In a small servo, this wheel takes the motor's torque and passes it to a steel pinion on its own axis.

- Driver: a brass pinion of 11 teeth, module 0.3, 20°, shift +0.45, on an axis 9.3 mm away. It gives 11.4 mN m and up to 21,100 rpm.
- Reduction wanted: 4.64:1, running freely with grease.
- Own pinion: 11 teeth of the same form, turned down to 3.5 mm over its lowest 1.0 mm. The wheel sits there against the shoulder and must never slip.
- Heights from the pinion's lower end, which alone may touch the bush below: the driver's teeth run from -0.6 to 1.4 mm, and another wheel turns above 1.4 mm. The gear can rise by 0.15 mm.
- 50,000 a year.

The ratio gives 51 teeth. At 9.3 mm the two shifts must cancel, so this wheel has -0.45. Its teeth are cut 0.04 mm thin for free running.

The load is light: 11.4 mN m at 1.65 mm is 6.9 N. On a face of 0.8 mm that is 6.9 / (0.8 x 0.3) = 29 MPa before the tooth-form factor, so aluminium will do. 7075 hobs quickly, and hard anodising protects the flanks.

A plain press on so thin a hub could slip. The hole is therefore broached to the pinion's own tooth form: the flanks carry the torque, and a press of 0.04 mm on the tips only holds the wheel in place. At 0.8 mm thick it leaves the pinion 0.2 mm proud below, and 0.4 mm to the wheel above.

The model, in CadQuery:

```python
"""First wheel. Its underside is at z = 0, which is 0.2 mm above the pinion's lower end."""

import math
import cadquery as cq


class Gear:
    def __init__(self, module, teeth, shift, tip_d, backlash):
        self.module = module
        self.teeth = teeth
        self.shift = shift
        self.tip_d = tip_d
        self.backlash = backlash  # comes off the tooth's thickness

    @property
    def root_d(self):
        return self.module * (self.teeth - 2.5 + 2 * self.shift)


class Compound_gear:
    """A wheel that is pressed on the turned-down teeth of its pinion."""

    def __init__(self, wheel, face, pinion, shank_d, pilot_d):
        self.wheel = wheel
        self.face = face
        self.pinion = pinion
        self.shank_d = shank_d
        self.pilot_d = pilot_d


PRESSURE_ANGLE = 20
PINION_PLAY = 0.01
FINE_PLAY = 0.04
FINE_PINION, FINE_WHEEL = Gear(0.3, 11, 0.45, 4.1, PINION_PLAY), Gear(0.3, 51, -0.45, 15.6, FINE_PLAY)  # the first two meshes
FIRST = Compound_gear(FINE_WHEEL, 0.8, FINE_PINION, 3.5, 3)
SHANK_PRESS = 0.04


def polar(r, angle):
    return r * math.cos(angle), r * math.sin(angle)


def flank(gear, inner_d, outer_d):
    """Radius and half angle of a tooth from inner_d to outer_d; under the base circle it is radial."""
    alpha = math.radians(PRESSURE_ANGLE)
    base = gear.module * gear.teeth / 2 * math.cos(alpha)
    involute = lambda a: math.tan(a) - a
    at_base = (math.pi / 2 + 2 * gear.shift * math.tan(alpha) - gear.backlash / gear.module) / gear.teeth + involute(alpha)
    start = max(base, inner_d / 2)
    radii = [start + (outer_d / 2 - start) * f for f in (0, 0.25, 0.6, 1)]
    curve = [(r, at_base - involute(math.acos(base / r))) for r in radii]
    return [(inner_d / 2, at_base)] * (start > inner_d / 2) + curve


def toothed(gear, inner_d=None, outer_d=None):
    """The outline of a spur gear, with a tooth on +x."""
    points = flank(gear, inner_d or gear.root_d, outer_d or gear.tip_d)
    (root_r, root_half), (tip_r, tip_half), pitch = points[0], points[-1], math.tau / gear.teeth
    outline = cq.Workplane("XY").moveTo(*polar(root_r, -root_half))
    for middle in (k * pitch for k in range(gear.teeth)):
        rising = [polar(r, middle - half) for r, half in points]
        falling = [polar(r, middle + half) for r, half in reversed(points)]
        if len(points) > 4:
            outline = outline.lineTo(*rising[1])
        outline = (
            outline.spline(rising[-3:], includeCurrent=True)
            .threePointArc(polar(tip_r, middle), polar(tip_r, middle + tip_half))
            .spline(falling[1:4], includeCurrent=True)
        )
        if len(points) > 4:
            outline = outline.lineTo(*falling[-1])
        outline = outline.threePointArc(
            polar(root_r, middle + pitch / 2), polar(root_r, middle + pitch - root_half)
        )
    return outline.close()


stage = FIRST
pinion = stage.pinion
shank = Gear(pinion.module, pinion.teeth, pinion.shift, pinion.tip_d, backlash=0)

bore = toothed(shank, stage.pilot_d, stage.shank_d - SHANK_PRESS).extrude(stage.face)
result = toothed(stage.wheel).extrude(stage.face).cut(bore)
```
